- Forms one long edge of a coil cart's welded lifting deck.
- Datum: the middle of the deck's long edge, at its underside. The deck frame is 1,924 mm long outside, and its end members meet this one at square corners.
- The deck plate lies 90 mm above the datum. Cross members of the same depth are welded to the inner face at 0, 288, 332 and 760 mm either way.
- When lowered, it stands on three pads, 80 x 40 mm, at 0 and ±840 mm.
- Worst load: 20.6 kN from a coil at the edge, 200 mm from the middle pad.
- The corners must shut out dust and water.
- 80 a year.

Between two pads, 840 mm apart, the coil bends this member with 20.6 kN × 200 × 640 / 840 = 3.1 kN m. A 50 x 90 x 6 tube on edge sees about 97 MPa on its own, before the deck plate helps, so S235 will do. Its 90 mm matches the cross members, and the plate lies flat on all of them.

A closed tube also resists the twist from a coil that stands outside the pads, which an open channel would do poorly.

Both ends are mitred at 45 degrees, 1,924 mm on the long side and 1,824 mm on the short. The corners then close by welding, with no caps. Sawing is the only cutting it needs.

The part in OpenSCAD (millimetres):

```openscad
// Deck side.
//
// The origin is the middle of the tube's section: 45 mm above the brief's datum and 25 mm in from the outer face.
// X runs along the deck's edge, +Y points out of the deck and Z up.

$fn = 96;

// No vent is drilled here: while the corners are welded, this tube vents through the holes in the end members
DECK_L = 1924;
JOIST_W = 50;
JOIST_H = 90;
JOIST_WALL = 6;
JOIST_R = 7;
length = DECK_L - JOIST_W;
w = JOIST_W;
h = JOIST_H;
wall = JOIST_WALL;
r = JOIST_R;

module rounded_rectangle(x, y, radius) {
    offset(r = radius)
        square([x - 2 * radius, y - 2 * radius], center = true);
}

module tube() {
    rotate([90, 0, 90])
        linear_extrude(height = length + 2 * w, center = true)
            difference() {
                rounded_rectangle(w, h, r);
                rounded_rectangle(w - 2 * wall, h - 2 * wall, r - wall);
            }
}

module mitres() {
    linear_extrude(height = 2 * h, center = true)
        polygon([
            [w - length / 2, -w],
            [length / 2 - w, -w],
            [length / 2 + w, w],
            [-length / 2 - w, w]
        ]);
}

intersection() {
    tube();
    mitres();
}
```
